A hydraulic cylinder's eye sits on a pin between two ears of a log grapple's jaw. Something must keep it centred there.

- Gap between eye and ear: 11 mm on each side. The eye must still swing freely.
- Pin diameter: 24.93 mm.
- The eye holds a bronze bush of 30 mm outside diameter, flush with the eye's face. The steel of that face begins at 31 mm diameter.
- Rubbing on the bronze is acceptable; steel on steel is not.
- Side load: only what a slightly skewed grip causes.
- Greased, outdoors. Two for each eye and two eyes in a grapple: 2,000 a year.

A plain ring does this job. It is 10.5 mm long and leaves 0.5 mm of play in the 11 mm gap, enough for the eye to swing without wandering.

The outside diameter is 31 mm with a 0.5 mm chamfer, so its flat face ends at 30 mm. It rubs on the bush's bronze and stays inside the eye's steel face. The 25.3 mm bore slips over the pin with about 0.4 mm of clearance, since the ring locates nothing radially.

The load is small, so S355 tube is enough. Rings are parted off in the lathe, tumbled and blackened. Both ends are alike, so they cannot be fitted the wrong way round.

The part in build123d (millimetres):

```python
"""Spacer."""

from build123d import *

EDGE = 0.5  # broken edge
END_PLAY = 0.5  # a side
PLATE_T = 8
EAR_Y = 37
EYE_W = 44
SPACER_D, SPACER_BORE = 31, 25.3
SPACER_L = EAR_Y - (PLATE_T + EYE_W) / 2 - END_PLAY
UP = (Align.CENTER, Align.CENTER, Align.MIN)


def rims(part, *diameters):
    """The round edges of these diameters on the two end faces."""
    levels = part.edges().filter_by(GeomType.CIRCLE).filter_by(Plane.XY).group_by(Axis.Z)
    return [edge for edge in levels[0] + levels[-1] if any(abs(2 * edge.radius - d) < 0.001 for d in diameters)]


outside = SPACER_D
bore = SPACER_BORE
length = SPACER_L
edge = EDGE

with BuildPart() as piece:
    Cylinder(outside / 2, length, align=UP)
    Cylinder(bore / 2, length, align=UP, mode=Mode.SUBTRACT)
    if edge:
        chamfer(rims(piece, outside, bore), edge)

result = piece.part
```
